- Holds one motor of a coaxial racing drone. Two of these lie back to back, motors facing away from each other, and share a 10 mm gap between frame plates.
- Datum: the inner M3 frame screw, with distances outward along the part. The plates clamp from the root to 20 mm.
- Fixed 3 mm dowels stand at -6.5 and +6.5 mm; a second M3 screw passes at 14 mm.
- A pair must slide out lengthwise with the dowels and the inner screw still in place.
- Motor axis at 90 mm: four M3 threads on a 16 mm circle, base 22 mm across. The shaft's end, 5.7 mm across, must stay free.
- Motor screws can only enter from the face between the two, and those faces must close flat.
- The outer ends must not gape.
- Load: 140 N on each at the motor axis, without lasting bend.
- 800 a year, all alike.

Half of the 10 mm gap sets the thickness at 5 mm. I take 7075-T6 for its yield strength, laser-cut the outline along the grain, and mill the rest with the seam face up.

To slide out past fixed dowels, the root is a fork: a slot 3.05 mm wide, open at the end and flared for entry. It opens to 3.6 mm round the inner screw, which therefore stands free. The slot's closed end stops on the outer dowel.

The shank is 12 mm wide and swells to 26 mm at the motor. Motor screw heads lie in counterbores 6.2 mm wide and 2 mm deep in the seam face, so two arms close flat. A 6.5 mm hole clears the shaft. A 2.7 mm hole at 109.5 mm takes an M2.5 screw that holds the outer ends together.

A channel 8 x 3 mm in the seam face, from 36 to 78 mm, saves about 2.7 g. The section left has a modulus of 21 mm³: 140 x 50 / 21 = 333 MPa, against about 460 at yield.

The model, in build123d:

```python
"""Arm. Lies on its seam face, with the stack screw at the origin."""

from math import cos, radians, sin
from build123d import *

M2, M25, M3, M5 = 2, 2.5, 3, 5
CLEAR = {M2: 2.4, M25: 2.7, M3: 3.3, M5: 5.3}
LEAD_IN = 0.5
ARM_LENGTH = 90
ARM_T = 5
ARM_W = 12
ARM_ROOT, ARM_SCREW, FORK_W, FORK_RELIEF = 10, 14, 3.05, 3.6  # forked root and through screw
DOWEL_S = 6.5
ARM_PAD_W, ARM_TIP, TIP_SCREW, ARM_EDGE = 26, 25, 19.5, 0.3
ARM_EYE, ARM_POCKET_D, ARM_POCKET = 6.5, 6.2, 2  # room for the shaft's end and for the motor screws' heads
CHANNEL_FROM, CHANNEL_TO, CHANNEL_W, CHANNEL_H = 36, 78, 8, 3  # two arms close it to a box
BASE_HOLES = 16


def symmetric(half):
    """The corners of one side, followed by their mirror images."""
    return half + [(x, -y, r) for x, y, r in reversed(half)]


def rounded(corners):
    """A polygon of (x, y, corner radius)."""
    with BuildSketch() as outline:
        Polygon(*[c[:2] for c in corners], align=None)
        for x, y, r in corners:
            if r:
                fillet(outline.vertices().sort_by_distance((x, y, 0))[0], r)
    return outline.sketch


MOTOR_HOLES = [(BASE_HOLES / 2 * cos(radians(a)), BASE_HOLES / 2 * sin(radians(a))) for a in (45, 135, 225, 315)]


def arm_outline():
    tip = ARM_LENGTH + ARM_TIP
    return rounded(symmetric([(tip, ARM_W / 2, 2.5), (tip - 9, ARM_W / 2 + 0.5, 8), (ARM_LENGTH + 4, ARM_PAD_W / 2, 6), (ARM_LENGTH - 6, ARM_PAD_W / 2, 6),
                              (ARM_LENGTH - 16, ARM_W / 2, 10), (-ARM_ROOT, ARM_W / 2, 2)]))


def arm_fork():
    """It slides over two dowels and ends at the outer one; the stack screw stands free between them."""
    with BuildSketch() as fork:
        SlotCenterPoint((-ARM_ROOT, 0), (DOWEL_S, 0), FORK_W)
        Circle(FORK_RELIEF / 2)
        with Locations((-ARM_ROOT, 0)):
            RegularPolygon(FORK_W / 2 + LEAD_IN, 4)
    return fork.sketch


def arm_channel():
    with BuildSketch() as channel:
        with Locations(((CHANNEL_FROM + CHANNEL_TO) / 2, 0)):
            SlotOverall(CHANNEL_TO - CHANNEL_FROM, CHANNEL_W)
    return channel.sketch


with BuildPart() as arm:
    extrude(arm_outline(), ARM_T)
    chamfer(arm.edges().group_by(Axis.Z)[0], ARM_EDGE)
    extrude(arm_fork(), ARM_T, mode=Mode.SUBTRACT)
    extrude(arm_channel(), CHANNEL_H, mode=Mode.SUBTRACT)
    for s, d in ((ARM_SCREW, CLEAR[M3]), (ARM_LENGTH, ARM_EYE), (ARM_LENGTH + TIP_SCREW, CLEAR[M25])):
        with Locations((s, 0)):
            Hole(d / 2)
    with Locations(*[Location((ARM_LENGTH + x, y, 0), (180, 0, 0)) for x, y in MOTOR_HOLES]):
        CounterBoreHole(CLEAR[M3] / 2, ARM_POCKET_D / 2, ARM_POCKET)

result = arm.part
```
